A glass insulator in an overhead line passes its 70 kN pull to the next link through this piece, which works outdoors from -60 to +50 °C. Its lower end is a size 16 ball: head 31.8 to 33.3 mm across and 12.1 to 13.4 mm high, bearing radius 23 mm, shank 15.8 to 17 mm, with the next link's socket reaching 8 mm above the bearing point. Measured up from that point, its other end is set in mortar in a glass bore, 33 mm wide with thread crests at 30 mm, which is filled from 54.5 mm to its floor at 106 mm; 1.6 mm of felt stays between end and floor, at least 2 mm of mortar is needed all round, bonding alone cannot be relied on, and the yearly need is 300,000.

The shank decides the steel. At 16.4 mm, mid-range, it has 211 mm² and carries 331 MPa at 70 kN, so C45 is quenched and tempered to a yield of at least 490 MPa and then galvanised.

Both ends are much thicker than the shank. Turned from bar, about two thirds of the metal would become chips, so the ends are hot-upset and finished in dies.

The ball is 32.4 mm across and 12.5 mm high, near mid-range with its zinc. Since bonding cannot be trusted, the buried end is a cone that widens from the shank to about 25 mm and wedges in the mortar. It passes the thread crests with 2.4 mm to spare all round. Its end is domed to a 45 mm radius. The pin is 116.9 mm long, which leaves the 1.6 mm for the felt. A rounded collar, 20.5 mm across, stands on the shank 12 mm above the next socket.

The model, in OpenSCAD:

```openscad
// Ball pin, ball down. z = 0 is the ball's lower end, 12.5 mm below the bearing point.
// HEAD_TOP, BORE_TOP, CAP_TOP, SEAT_TOP and BALL_END are heights in the insulator, from a zero 21 mm below the ball's end.

$fn = 96;

SPACING = 146;  // from the seat in the socket at the insulator's upper end down to this ball's bearing face
HEAD_TOP = 149.5;
GLASS_WALL = 10;
BORE_TOP = HEAD_TOP - GLASS_WALL;
PAD_T = 2;
SQUEEZED = 0.8;  // what is left of each thickness
CAP_TOP = 187.5;
SEAT_TOP = CAP_TOP - 8;
SHANK_D = 16.4;
BALL_D = 32.4;
BALL_H = 12.5;
SEAT_R = 23;
END_R = 50;
EDGE_R = 2.5;
NECK_R = 3;
COLLAR_D = 20.5;
COLLAR_ROUND = 1.5;
COLLAR_Z = 34;
CONE_D = 26;  // the cone wedges in the inner cement
CONE_L = 22;
CROWN_R = 45;
BRIM_R = 2;
BALL_END = SEAT_TOP - SPACING - BALL_H;
PIN_L = BORE_TOP - SQUEEZED * PAD_T - BALL_END;

shank = SHANK_D / 2;
crown_angle = asin(CONE_D / 2 / CROWN_R);  // from the axis to the brim
crown_steps = 16;

// Full-width section of the standard ball.
module ball_section(width, height, corner) {
    offset(r = corner)
        intersection() {
            translate([0, height - SEAT_R])
                circle(SEAT_R - corner, $fn = 360);
            translate([0, END_R])
                circle(END_R - corner, $fn = 360);
            square([width - 2 * corner, 2 * height], center = true);
        }
}

// Full-width section of the shank and its cone, with a domed crown and a rounded brim.
module shank_section() {
    crown = [
        for (i = [crown_steps : -1 : -crown_steps])
            let (a = crown_angle * i / crown_steps)
            [CROWN_R * sin(a), PIN_L - CROWN_R + CROWN_R * cos(a)]
    ];
    offset(r = BRIM_R)
        offset(delta = -BRIM_R)
            polygon(concat(
                [[-shank, PIN_L - CONE_L], [-shank, BALL_H / 2],
                 [shank, BALL_H / 2], [shank, PIN_L - CONE_L]],
                crown
            ));
}

// Fills the inner corners of a section with fillets.
module fillet_inner(r) {
    offset(r = -r)
        offset(delta = r)
            children();
}

module pin_section() {
    fillet_inner(COLLAR_ROUND) {
        fillet_inner(NECK_R) {
            ball_section(BALL_D, BALL_H, EDGE_R);
            shank_section();
        }
        for (side = [-1, 1])
            translate([side * (COLLAR_D / 2 - COLLAR_ROUND), COLLAR_Z])
                circle(COLLAR_ROUND);
    }
}

rotate_extrude()
    intersection() {
        pin_section();
        translate([0, -1])
            square([BALL_D, PIN_L + 2]);
    }
```
